The head that holds the glass is tilted by a crank, and two links side by side pull on that crank. Design the link; we use 240 a year.

Datum: the first pin, with x running to the second pin, 360 mm away. Both pins are 25 mm. Each turns in a bought bush, 25 x 32 x 20 mm, good for 100 MPa, which is pressed into the link. At the end of the tilt a hub of 50 mm diameter crosses the links' plane, with its centre at x = 251 mm and 35 mm below the line between the pins. The link must clear it. Above the line there is room.

Sideways there is 21 mm for each link. The pair pulls with up to 55 kN, shared equally. A round tie bar, 30 mm in diameter and 15 mm long, is welded between the two links at mid-length, on their centre line. It is outdoor work, and slow.

A straight link of useful width would hit the hub: its lower edge would lie about 6 mm from the hub's centre, and the hub's radius is 25 mm. So the link is bowed 70 mm upward at its middle, which leaves about 36 mm of air.

The bow costs bending. With 27.5 kN in each link, 70 mm off the line of pull, the moment is 1.9 kN m. On a section of 58 x 20 mm that gives about 170 MPa, plus 24 MPa of direct pull. S355 carries it.

Thickness follows the 20 mm bushes and fits the 21 mm gap. The bushes then see 27.5 kN / (25 x 20) = 55 MPa. Rounded ends leave 13 mm of steel around each 32 mm seat. The laser cuts the shape from plate in one go, and the seats are bored in line as a pair.

The part in FreeCAD (millimetres):

```python
"""Curved link."""

import FreeCAD as App
import Part
from FreeCAD import Vector

LINK_L = 360
LINK_BOW = 70
LINK_W = 58
LINK_T = 20
BUSH_D = 32


def holes(body, d, *points):
    return body.cut([Part.makeCylinder(d / 2, LINK_T + 2, Vector(x, y, -1)) for x, y in points])


LINK_TIE = Vector(LINK_L / 2, LINK_BOW, 0)


def make_curved_link():
    r = LINK_W / 2
    bow_r = ((LINK_L / 2) ** 2 + LINK_BOW ** 2) / (2 * LINK_BOW)

    # Offset from the left end of the bow, square to it
    dx = -r * (LINK_L / 2) / bow_r
    dy = r * (bow_r - LINK_BOW) / bow_r

    outer_left = Vector(dx, dy, 0)
    inner_left = Vector(-dx, -dy, 0)
    tip_left = Vector(-dy, dx, 0)
    outer_right = Vector(LINK_L - dx, dy, 0)
    inner_right = Vector(LINK_L + dx, -dy, 0)
    tip_right = Vector(LINK_L + dy, dx, 0)

    profile = Part.Wire([
        Part.Arc(inner_left, LINK_TIE - Vector(0, r, 0), inner_right).toShape(),
        Part.Arc(inner_right, tip_right, outer_right).toShape(),
        Part.Arc(outer_right, LINK_TIE + Vector(0, r, 0), outer_left).toShape(),
        Part.Arc(outer_left, tip_left, inner_left).toShape(),
    ])
    link = Part.Face(profile).extrude(Vector(0, 0, LINK_T))
    return holes(link, BUSH_D, (0, 0), (LINK_L, 0))


result = make_curved_link()
Part.show(result)
```
